This piece closes the rear of a drive housing and keeps hands off the moving parts. The housing's main cover is open at the back and 460.2 mm wide inside. From its low edge, the inside of its roof is 340.6 mm up; its lower rear corners are rounded to 42 mm, and its roof bends into its sides at an inside radius of 40.1 mm. Each side has three holes for M6 screws, 16 mm ahead of the rear edge at heights of 220 and 93 mm, and 73 mm ahead at 14 mm. A rotary union ends 4 mm ahead of the rear edge. A fitter must reach two motor nuts with a socket without removing this piece; seen from behind they lie 195 and 142 mm left of centre, 223 and 316 mm up. Plan for 150 a year.

The union leaves only 4 mm, so the rear wall has to be thin and flat there. Sheet steel 1.9 mm thick, flush with the main cover's edge, clears it by 2.1 mm.

The foot is rolled forward at the 42 mm radius of the main cover's corners and runs 88 mm forward underneath. Side flanges 30 mm deep, on the wall and on the foot, lie inside the main cover and carry six clinch nuts, because the sheet is too thin for M6 threads. Small notches where the flanges end keep the bends from tearing.

An opening of 160 x 120 mm with 20 mm corners faces both motor nuts. Bare, it lets a hand in to the moving parts, so a loose plate of the same sheet closes it from behind, 190 x 136 mm with 36 mm corners. Four M4 x 8 screws hold the plate in clinch nuts in the wall, two beside each upright edge of the opening, 176 mm apart across it and 60 mm apart in height. The plate is a piece of its own, with 4.5 mm holes to match, and every cover is supplied and run with it on. The arm must be stopped before the plate comes off. The cover is laser-cut, bent and powder coated, with the threads masked.

CAD program (CadQuery, mm):

```python
"""Back cover. x points to the rear, y to the right as seen from behind, and z up.

The main cover's rear edge is at x = 295, its centre at y = 0 and its low edge at z = 88.
"""

import math

import cadquery as cq

SHEET = 1.9
BEND = 2 * SHEET  # outside radius of the sheet's bends
COVER_END = 295
COVER_Y = 232
COVER_TOP = 430.5
COVER_LOW = 88
COVER_R = 42
INNER_Y = COVER_Y - SHEET
INNER_TOP = COVER_TOP - SHEET
TAB = 30
CLINCH_M4 = 5.4
CLINCH_M6 = 8.75
BACK_SCREWS = [(279, 308), (279, 181), (222, 102)]
HAND_HOLE, HAND_HOLE_AT = (160, 120), (-130, 356)  # in the back cover, for a socket on the motor's nuts
PLATE_SCREWS = (176, 60)  # across and up, between the M4 clinch nuts for the loose plate over the hand hole
X, Y, Z = cq.Vector(1, 0, 0), cq.Vector(0, 1, 0), cq.Vector(0, 0, 1)
SIDES = (-1, 1)


def flange(start, length, out, up, height, r=BEND, t=SHEET):
    """A sheet that runs toward out turns up by a right angle; the outside corner runs from start along out x up."""
    s = math.sqrt(0.5)
    return (
        cq.Workplane(cq.Plane(start, out, out.cross(up)))
        .moveTo(-r, 0)
        .threePointArc((-r + r * s, r - r * s), (0, r))
        .lineTo(0, height)
        .lineTo(-t, height)
        .lineTo(-t, r)
        .threePointArc((-r + (r - t) * s, r - (r - t) * s), (-r, t))
        .close()
        .extrude(length)
    )


y, top, flat, x = INNER_Y - BEND, INNER_TOP - BEND, COVER_R - SHEET - BEND, BACK_SCREWS[2][0]
low = COVER_LOW + COVER_R

face = (
    cq.Workplane("YZ", origin=(COVER_END - SHEET, 0, (low + top) / 2))
    .rect(2 * y, top - low)
    .extrude(SHEET)
    .edges("|X and >Z")
    .fillet(flat)
)
bottom = flange((COVER_END, -y, COVER_LOW), 2 * y, -Z, -X, COVER_END - x + 15, COVER_R)
back_tab = flange((COVER_END, INNER_Y, 160), top - flat - 160, Y, -X, TAB)
low_tab = flange((x - 15, INNER_Y, COVER_LOW), 30, Y, Z, TAB)

# bend relief
back_relief = (
    cq.Workplane("YZ", origin=(COVER_END - SHEET, 0, 158))
    .pushPoints([(side * (y - 1), 0) for side in SIDES])
    .rect(2, 4)
    .extrude(SHEET)
)
low_relief = (
    cq.Workplane("XY", origin=(x + 17, 0, COVER_LOW))
    .pushPoints([(0, side * (y - 1)) for side in SIDES])
    .rect(4, 2)
    .extrude(SHEET)
)

screw_holes = cq.Workplane("XZ").pushPoints(BACK_SCREWS).circle(CLINCH_M6 / 2).extrude(COVER_Y, both=True)
hand_hole = (
    cq.Workplane("YZ", origin=(COVER_END - SHEET, *HAND_HOLE_AT))
    .rect(*HAND_HOLE)
    .extrude(SHEET)
    .edges("|X")
    .fillet(20)
)

plate_holes = (
    cq.Workplane("YZ", origin=(COVER_END - SHEET, *HAND_HOLE_AT))
    .rect(*PLATE_SCREWS, forConstruction=True)
    .vertices()
    .circle(CLINCH_M4 / 2)
    .extrude(SHEET)
)

result = (
    face.union(bottom)
    .union(back_tab)
    .union(back_tab.mirror("XZ"))
    .union(low_tab)
    .union(low_tab.mirror("XZ"))
    .cut(back_relief)
    .cut(low_relief)
    .cut(screw_holes)
    .cut(hand_hole)
    .cut(plate_holes)
)
```
